- Floor and side walls of the control box on a spraying cart's handle. Datum: the box's lower rear edge, at mid-width.
- A separate steel sheet, 1.2 mm thick and 172 mm wide, forms back, switch panel and roof, and is welded on. Its back leans 8 degrees rearward for 64 mm, the panel rises forward at 19 degrees for 97 mm, and the roof lies parallel to the floor, 98 mm up. These angles are from the box's floor, which rises 10 degrees forward on the cart.
- The lid's gasket presses on the front rim, 120 mm ahead. Its side screws enter M4 rivet nuts, with 6 mm bodies, 100 mm ahead and 13 mm up.
- A 17 mm loom leaves downward 55 mm right and 60 mm ahead, in a grommet for a 25 mm hole. A 4 mm lead leaves 40 mm left and 35 mm ahead, in one for 12 mm.
- Loads: only the cables' pull and a share of the lid's weight.
- Rain of spray; 300 a year.

The welded-on sheet carries the box, so the shell only has to close it. 1.2 mm DC01 is enough, and it matches that sheet for a clean seam weld before powder coating.

Floor and both sides are one laser-cut blank with two bends. This way the bottom corners at both sides are bends and not joints. The walls' outer faces are 172 mm apart, flush with the sheet's edges.

Each wall's outline follows the inside of back, panel and roof with 0.05 mm to spare. The gap grows to 0.3 mm in the bend between back and panel and to 0.4 mm at the lower rear corner, where the weld needs filler. The sheet then lies on the edges and locates itself in height and depth for welding. Sideways nothing stops it, so its edges must be set flush with the walls and clamped. Floor and walls end in one plane 120 mm ahead, which gives the gasket an even rim.

Both cable holes are in the floor, so spray running down the box doesn't enter with the leads. Each wall has one 6 mm hole for the lid's rivet nut.

The model, in OpenSCAD:

```openscad
// Box shell. The floor and both sides of the control box.

$fn = 96;

SKIN = 1.2;
CABLE_GROMMET = [12, 4];
BOX_GROMMET = [25, 18];
HANDLE_LEAN = 18;
BOX_HALF = 86;
BOX_DEEP = 123;
BOX_TILT = 10;
BOX_BACK = 64;
BOX_SLOPE = 19;
PANEL_L = 97;
BOX_SCREW = [-100, 13];
BOX_HOLE = [-55, -60];
LEAD_HOLE = [40, -35];
RIVET_NUT_D = 6;
FOAM_T = 4;
FOAM_SQUEEZE = 1.2;
eps = 0.01;

// A sheet seen from the side is [origin, angle] in y, z.
// The point v along the sheet and w off its face.
function at(sheet, v, w) =
    sheet[0] + v * [cos(sheet[1]), sin(sheet[1])] + w * [-sin(sheet[1]), cos(sheet[1])];

// The sheet of a flange bent by the angle at v, with an inner radius of SKIN.
function flange(sheet, v, angle) =
    let (turned = sheet[1] + angle)
    [at(sheet, v, 2 * SKIN) - 2 * SKIN * [-sin(turned), cos(turned)], turned];

BOX_TURN = HANDLE_LEAN - BOX_TILT;
BOX_REAR = [[0, 0], 90 - BOX_TURN];
PANEL = flange(BOX_REAR, BOX_BACK, 90 - BOX_SLOPE + BOX_TURN);
ROOF = flange(PANEL, PANEL_L, BOX_SLOPE);
BOX_MOUTH = FOAM_T - FOAM_SQUEEZE - BOX_DEEP;

x = BOX_HALF - 2 * SKIN;
front = BOX_MOUTH;
rear = -SKIN - 0.1;
inner = [
    for (p = [[BOX_REAR, 6], [BOX_REAR, BOX_BACK], [PANEL, 0], [PANEL, PANEL_L], [ROOF, 0]])
        at(p[0], p[1], SKIN + 0.05)
];
top = inner[4][1];
edge = concat([[rear, 0], [rear, 2 * SKIN]], inner, [[front, top], [front, 0]]);

// The floor, its two bends and the sides, seen from the front; closed above the top.
module channel() {
    difference() {
        offset(r = 2 * SKIN) translate([-x, 2 * SKIN]) square([2 * x, top]);
        offset(r = SKIN) translate([-x, 2 * SKIN]) square([2 * x, top]);
    }
}

module floor_hole(position, d) {
    translate([position[0], position[1], -eps]) cylinder(d = d, h = SKIN + 2 * eps);
}

module shell() {
    difference() {
        intersection() {
            rotate([90, 0, 0]) linear_extrude(2 * BOX_DEEP, center = true) channel();
            rotate([90, 0, 90]) linear_extrude(2 * BOX_HALF + 2, center = true) polygon(edge);
        }
        floor_hole(BOX_HOLE, BOX_GROMMET[0]);
        floor_hole(LEAD_HOLE, CABLE_GROMMET[0]);
        // rivet nuts, through both sides
        translate([0, BOX_SCREW[0], BOX_SCREW[1]])
            rotate([0, 90, 0])
                cylinder(d = RIVET_NUT_D, h = 2 * BOX_HALF + 2, center = true);
    }
}

shell();
```
